- Cross member of a small vehicle's frame, used at the bottom and the top of both ends.
- It fits between two corner posts whose facing sides are 476 mm apart. Datum: midway between them.
- A corner bracket holds each end to its post, on top of the lower rail and under the upper one. Its M6 screw enters the rail's slot 17 mm from the post, at ±221 mm.
- Lower position: the floor plate below has 6.6 mm holes at ±130 mm.
- Upper position: the top plate has M5 countersunk holes at ±220 mm, and two deck bearers butt against the inner face at ±171 mm.
- End panel, outside: 5.5 mm holes at 0 and ±215 mm on the upper rail and at ±228 mm on the lower, all 15 mm from the plate's face.
- Worst load: 750 N from one bearer's end.
- One part for all four places, 160 a year, in a dry hall.

Things attach on three or four sides, at different places on the upper and lower rail. A slotted profile takes them all without a drilled hole: sliding nuts go wherever the plates and panels need them. I use the 30 x 30 catalogue section in 6063-T6 with 8 mm slots. Its slots lie 15 mm from each face, which is the panel's hole line.

The only operation is a square saw cut at 476 mm, so upper and lower rails are identical.

For strength, 750 N acts 67 mm from a post on a 476 mm span. The moment is 750 x 67 x 409 / 476 = 43 N m, and with a section modulus of about 2,000 mm³ the stress is 22 MPa. The section is therefore set by its slots and by the parts around it, with strength to spare.

CAD program (FreeCAD, mm):

```python
"""End rail, along Z from one sawn end at z = 0; the brief's datum is at z = END_L / 2."""

import FreeCAD as App
import Part
from FreeCAD import Vector

WIDTH = 600
PANEL_T = 2
RAIL, RAIL_BORE, RAIL_VOID, RAIL_WALL, RAIL_R = 30, 6.8, 3.6, 1.6, 2
SLOT_W, SLOT_LIP, SLOT_ROOM, SLOT_STRAIGHT, SLOT_DEPTH = 8.2, 2.2, 16.5, 5.2, 9
RAIL_X = WIDTH / 2 - PANEL_T - RAIL / 2
POST_W = 2 * RAIL
POST_X = RAIL_X - RAIL / 2
END_L = 2 * POST_X - POST_W
UP = Vector(0, 0, 1)


def slot_sketch():
    """One T-slot, its mouth at the origin and its floor toward -y."""
    floor = SLOT_ROOM / 2 - (SLOT_DEPTH - SLOT_STRAIGHT)
    half = [(SLOT_W / 2, 0), (SLOT_W / 2, -SLOT_LIP), (SLOT_ROOM / 2, -SLOT_LIP), (SLOT_ROOM / 2, -SLOT_STRAIGHT), (floor, -SLOT_DEPTH)]
    points = [Vector(-x, y, 0) for x, y in half] + [Vector(x, y, 0) for x, y in half[::-1]]
    return Part.Face(Part.makePolygon(points + points[:1]))


def rounded_bar(size, radius, x=0, y=0):
    """A square bar of length END_L centred on (x, y), its long edges rounded."""
    bar = Part.makeBox(size, size, END_L, Vector(x - size / 2, y - size / 2, 0))
    return bar.makeFillet(radius, [e for e in bar.Edges if e.Length > END_L / 2])


slot = slot_sketch().translated(Vector(0, RAIL / 2, 0)).extrude(UP * END_L)
cuts = [slot.rotated(Vector(0, 0, 0), UP, angle) for angle in (0, 90, 180, 270)]
cuts.append(Part.makeCylinder(RAIL_BORE / 2, END_L))
spacing = RAIL - 2 * RAIL_WALL - RAIL_VOID
for x in (-spacing / 2, spacing / 2):
    for y in (-spacing / 2, spacing / 2):
        cuts.append(rounded_bar(RAIL_VOID, 0.8, x, y))

rail = rounded_bar(RAIL, RAIL_R).cut(cuts)

result = rail
Part.show(result)
```
